This plate joins the dry housing of a small underwater robot to its pulsing rear body, in fresh and sea water; five are needed a year. From the centre of its rear face, angles clockwise from the top as seen from behind, it meets the housing's flat 100 mm end (spigot 55.6 mm across, 2 high; six M3 threads every 60 degrees from the top on a 74 mm circle), a drive frame's foot 81.6 mm across, seated 7 mm forward with M3 screws on that circle at 30, 75, 105, 160, 225 and 320 degrees, and eight spring strips at 22.5 degrees and every 45 on, 1 mm thick, with T-heads 15 wide and 2.4 long on 10 mm necks, which rock at 44.5 mm radius, 3.5 forward. Each strip pushes with up to 11 N, a tail knock puts 10.7 N m on the foot, an elastic skin is bound round the rim, and a connector 20 mm off centre needs access from behind.

The strips need eight undercut seats, which a printer makes as easily as a plain rim, so I sinter the plate in nylon, lying flat. It is 100 mm across, like the housing, and 12 thick, which leaves a rim wide enough for the skin and its band.

Each seat is a pocket open to the rim, so a strip drops in from outside. Its T-head lies behind a 1.6 mm ledge, and a groove all round takes a cord that keeps the heads down. The seat's inner corner has a 1 mm radius for the tip to rock in. The rim's rear edge is rounded as well, because the skin runs over it.

An 82 mm recess centres the foot with 0.4 mm of play. The knock loads a foot screw with roughly 4 × 10.7 / (6 × 0.074) = 96 N, so the 5 mm web has holes for metal inserts. The housing's screws sink 2 mm into the same web, under the foot. The 56 mm bore takes the spigot and leaves the connector open.

The model, in CadQuery:

```python
"""Front plate. The origin is the centre of its rear face, with z forward and x to the top."""

import math
import cadquery as cq

M3_CLEAR = 3.4
INSERT_D = 4
LEAD = 0.5  # lead-in of the recess and the bore
RIBS = 8
RIB_W = 15
RIB_NECK_W = 10
RIB_ANGLES = [(k + 0.5) * 360 / RIBS for k in range(RIBS)]
SEAT_FRONT_R = 44.5
SEAT_DEEP = 3.5
SEAT_R, SEAT_PLAY = 1, 0.6  # a seat's round corner and side play
LEDGE, GROOVE_OUT = 1.6, 2  # the ledge that holds the T-heads, and the root of the groove behind it, from the seats
FRONT_D, FRONT_T = 100, 12
FRONT_RECESS_D, FRONT_WEB, FRONT_BORE = 82, 5, 56
PLATE_PCD, PLATE_SCREWS = 74, 6  # to the housing's end
PLATE_SINK_D, PLATE_SINK = 6.2, 2
FOOT_ANGLES = (30, 75, 105, 160, 225, 320)  # the drive frame's screws, on the same circle
RIM_R = 1  # the skin runs over the rim's rear edge
FOOT_X = FRONT_T - FRONT_WEB


def polar(r, angle):
    return r * math.cos(math.radians(angle)), r * math.sin(math.radians(angle))


def half_section(points):
    """The outline through (r, z) points that a round piece is revolved from."""
    return cq.Workplane("XZ").polyline(points).close()


def rib_seats(r):
    """Pockets for the ribs' T-heads, open to the rim, with notches for their necks and the lashing's groove."""
    floor, back, out = SEAT_DEEP + SEAT_R, r - SEAT_R, r + 4 * SEAT_DEEP
    seats = half_section(
        [(r + GROOVE_OUT, LEDGE), (out, LEDGE), (out, floor), (r + GROOVE_OUT, floor)]
    ).revolve(360, (0, 0, 0), (0, 1, 0))
    for angle in RIB_ANGLES:
        for top, width in ((LEDGE, RIB_W), (-LEDGE, RIB_NECK_W)):
            pocket = (
                cq.Workplane("XY", origin=(back, 0, top))
                .box(out - back, width + SEAT_PLAY, floor - top, centered=(False, True, False))
                .edges("|Y").edges("<X").edges(">Z")
                .fillet(SEAT_R)
            )
            seats = seats.union(pocket.rotate((0, 0, 0), (0, 0, 1), angle))
    return seats


r, recess, bore = FRONT_D / 2, FRONT_RECESS_D / 2, FRONT_BORE / 2
plate = (
    half_section([
        (recess + LEAD, 0), (r, 0), (r, FRONT_T), (bore + LEAD, FRONT_T),
        (bore, FRONT_T - LEAD), (bore, FOOT_X), (recess, FOOT_X), (recess, LEAD),
    ])
    .revolve(360, (0, 0, 0), (0, 1, 0))
    .faces("<Z").edges(cq.selectors.RadiusNthSelector(-1))
    .fillet(RIM_R)
    .cut(rib_seats(SEAT_FRONT_R))
)
plate = (
    plate.copyWorkplane(cq.Workplane(cq.Plane(origin=(0, 0, FOOT_X), xDir=(1, 0, 0), normal=(0, 0, -1))))
    .polarArray(PLATE_PCD / 2, 0, 360, PLATE_SCREWS)
    .cboreHole(M3_CLEAR, PLATE_SINK_D, PLATE_SINK)
)
plate = (
    plate.copyWorkplane(cq.Workplane("XY", origin=(0, 0, FRONT_T)))
    .pushPoints([polar(PLATE_PCD / 2, a) for a in FOOT_ANGLES])
    .hole(INSERT_D)
)

result = plate
```
